Behind the side of a transfer cart lies the door of its electrical cabinet. The guard in front of that door must come off often, by one person with one key.

- Datum: the seam nearer the control panel; heights from the floor.
- The opening runs to a second seam at 1,300 mm. Each seam has a 2 mm gap.
- The deck's edge beam starts at 568 mm.
- The neighbouring guards' lower edges are at 85 mm at the first seam and 170 mm at the second, and the line must meet both. The low part has to cover at least the first 80 mm.
- Posts offer M6 screw lines at 13 mm (heights 110, 322 and 540), 750 mm (210 and 540) and 1,287 mm (210, 360 and 540).
- Mass at most 20 kg.
- Dusty hall, occasional knocks. The yearly need is 20.

Frequent removal by one person asks for a light piece with few screws. A flat 4 mm sheet of S235, 1,298 mm long, weighs about 17 kg and needs eight screws. I leave it without openings, so it keeps knocks and thrown dirt off the cabinet door. Fine dust still drifts in under the lower edge and through the seams, so the door needs its own gasket.

The top is straight at 566 mm, 2 mm under the beam. The lower edge stays at 85 mm for the first 85 mm from the seam, rises to 170 mm at 225 mm, and then runs level. It meets both neighbours, and the higher part saves weight.

The screw holes are 6.6 mm for M6. Each seam has three, so the free edges lie flat beside the next sheets, and the middle post has two.

The sheet is laser cut and painted. A hinged door would save lifting, but it would need a folded frame and room to swing beside the cart, where this sheet can be set down anywhere.

The model, in build123d:

```python
"""Service skirt.

x runs along the cart from its middle, so the seam that the brief measures from lies at x = -490.
y is the height above the floor, and z runs outward from the sheet's inner face.
The vents and the stop buttons' cut-outs belong to other guards of the same outline; none falls on this one.
"""

import math
from build123d import *

LENGTH = 7000
HEIGHT = 700
SKIRT_T = 4
END_Y = LENGTH / 2 - SKIRT_T
SKIRT_TOP, SKIRT_LOW, SKIRT_RELIEF, SKIRT_END = 566, 85, 170, 250
SKIRT_EDGE = ((-LENGTH / 2, SKIRT_END), (-2410, SKIRT_LOW), (-405, SKIRT_LOW), (-265, SKIRT_RELIEF),
              (1370, SKIRT_RELIEF), (1520, SKIRT_LOW), (2650, SKIRT_LOW), (LENGTH / 2, SKIRT_END))
FRONT_SEAM = -2220
REAR_SEAM = 2080
SEAM_GAP = 2
DOOR_SEAM, MIDDLE_SEAM = -490, 810  # on the panel side the 17 kg sheet between them comes off for the cabinet's door
VENT_Y, VENT_Z = (-1590, 2370), 310
STOP_Y, STOP_Z = 3375, 390
POCKET_ROOM = 60
POCKET_SCREWS = 84
POCKET_WALL = 5
ANGLE = 40
GAUGE = 25
TOP_SCREW = 540
SEAM_ANGLE = 60
SEAM_GAUGES = (19, 45)
POSTS = {  # width, the screws' distances from the heel, and their heights
    "End post": (ANGLE, (GAUGE,), (276, TOP_SCREW)),
    "Short post": (ANGLE, (GAUGE,), (210, TOP_SCREW)),
    "Ramp post": (ANGLE, (GAUGE,), (148, TOP_SCREW)),
    "Long post": (ANGLE, (GAUGE,), (110, TOP_SCREW)),
    "Corner post": (ANGLE, (GAUGE,), (276, TOP_SCREW)),
    "End seam post": (SEAM_ANGLE, SEAM_GAUGES, (276, TOP_SCREW)),
    "Side seam post": (SEAM_ANGLE, SEAM_GAUGES, (110, 322, TOP_SCREW)),
    "Door post": (SEAM_ANGLE, SEAM_GAUGES, (110, 322, TOP_SCREW)),
    "Short seam post": (SEAM_ANGLE, SEAM_GAUGES, (210, 360, TOP_SCREW)),
}
SIDE_POSTS = ((-3080, "Short post"), (-2650, "Ramp post"), (FRONT_SEAM, "Side seam post"),
              (260, "Short post"), (MIDDLE_SEAM, "Short seam post"), (1200, "Short post"), (1640, "Long post"),
              (REAR_SEAM, "Side seam post"), (2630, "Long post"), (3080, "Short post"))
STRAP_POSTS = {-1: -1965, 1: -1925}
STRAP_REACH = 210
STRAP_Y = {-1: STRAP_POSTS[-1] + GAUGE, 1: STRAP_POSTS[1] + ANGLE - GAUGE}
OWN_POSTS = {-1: ((-480, "Long post"), (-1295, "Long post"), (-110, "Short post"), (STRAP_POSTS[-1], "Long post")),  # the cart's other side
             1: ((-1160, "Long post"), (DOOR_SEAM, "Door post"), (STRAP_POSTS[1], "Long post"))}  # panel side
CLEARANCE = {3: 3.2, 4: 4.5, 5: 5.5, 6: 6.6, 8: 9, 10: 11, 12: 13.5, 16: 17.5}  # ISO 273
CUT = Mode.SUBTRACT


def polar(r, angle):
    return r * math.cos(math.radians(angle)), r * math.sin(math.radians(angle))


def corners(w, h, at=(0, 0)):
    return [(at[0] + a * w / 2, at[1] + b * h / 2) for a in (-1, 1) for b in (-1, 1)]


def boss(d, z0, z1, at=((0, 0),), mode=Mode.ADD):
    """Upright cylinders in the part that is being built."""
    with Locations(*[(x, y, (z0 + z1) / 2) for x, y in at]):
        Cylinder(d / 2, abs(z1 - z0), mode=mode)


def holes(d, z0, z1, at=((0, 0),)):
    boss(d, z0, z1, at, CUT)


def outline(points, plane=Plane.XY):
    """A closed sketch through points; a third number rounds that corner."""
    with BuildSketch(plane, mode=Mode.PRIVATE) as sketch:
        flat = [p[:2] for p in points]
        clockwise = sum(a[0] * b[1] - a[1] * b[0] for a, b in zip(flat, flat[1:] + flat[:1])) < 0
        Polygon(*(flat[::-1] if clockwise else flat), align=None)
        for x, y, r in (p for p in points if len(p) == 3):
            fillet(sketch.vertices().sort_by_distance((x, y))[0], r)
    return sketch.sketch


def raised(sketch, z0, z1, mode=Mode.ADD):
    extrude(Pos(0, 0, z0) * sketch, z1 - z0, dir=(0, 0, 1), mode=mode)


def rounded(w, h, r, at=(0, 0)):
    with BuildSketch(mode=Mode.PRIVATE) as sketch:
        with Locations(at):
            RectangleRounded(w, h, r)
    return sketch.sketch


def wheel_vent():
    """A vent in other guards, shaped as a wheel: hub, two rings of arcs, and a deck above them."""
    with BuildSketch(mode=Mode.PRIVATE) as vent:
        Circle(32)
        with Locations((0, 82)):
            Rectangle(84, 38)
        for radius, width, start, end in ((94, 24, 7, 86), (146, 16, 4, 41), (146, 16, 48, 96)):
            for s in (-1, 1):
                angles = [s * a - 90 for a in (start, (start + end) / 2, end)]
                with BuildLine():
                    inner = ThreePointArc(*[polar(radius - width / 2, a) for a in angles])
                    outer = ThreePointArc(*[polar(radius + width / 2, a) for a in angles])
                    Line(inner @ 0, outer @ 0)
                    Line(inner @ 1, outer @ 1)
                make_face()
        for s in (-1, 1):
            add(outline([(s * x, y) for x, y in ((64, 102), (175, 102), (175, 44), (158, 44), (158, 85), (64, 85))]))
    return vent.sketch


def window(x, y, w, h):
    raised(rounded(w, h, 5, (x, y)), 0, SKIRT_T, CUT)


def post_screws(posts):
    """Where the screws of these posts lie along the skirt."""
    points = []
    for at, name in posts:
        _, gauges, heights = POSTS[name]
        points += [(at + g - sum(gauges) / len(gauges), z) for g in gauges for z in heights]
    return points


def side_screws(side):
    straps = [(STRAP_Y[side] + STRAP_REACH, z) for z in POSTS["Long post"][2]]
    return post_screws([*SIDE_POSTS, *OWN_POSTS[side], *[(s * (END_Y - GAUGE), "Corner post") for s in (-1, 1)]]) + straps


y0 = DOOR_SEAM + SEAM_GAP / 2
y1 = MIDDLE_SEAM - SEAM_GAP / 2
opening = None
side = 1

with BuildPart() as skirt:
    with BuildSketch():
        Polygon(*SKIRT_EDGE, (LENGTH / 2, SKIRT_TOP), (-LENGTH / 2, SKIRT_TOP), align=None)
        with Locations((y0, 0)):
            Rectangle(y1 - y0, HEIGHT, align=Align.MIN, mode=Mode.INTERSECT)
    extrude(amount=SKIRT_T)
    for y in VENT_Y:
        if y0 < y < y1:
            raised(Pos(y, VENT_Z) * wheel_vent(), 0, SKIRT_T, CUT)
    for y in (-STOP_Y, STOP_Y):
        if y0 < y < y1:
            size = POCKET_ROOM + 2 * POCKET_WALL + 1
            window(y, STOP_Z, size, size)
            holes(4, 0, SKIRT_T, corners(POCKET_SCREWS, POCKET_SCREWS, (y, STOP_Z)))
    if opening:
        window(*opening)
    holes(CLEARANCE[6], 0, SKIRT_T, [p for p in side_screws(side) if y0 < p[0] < y1])

result = skirt.part
```
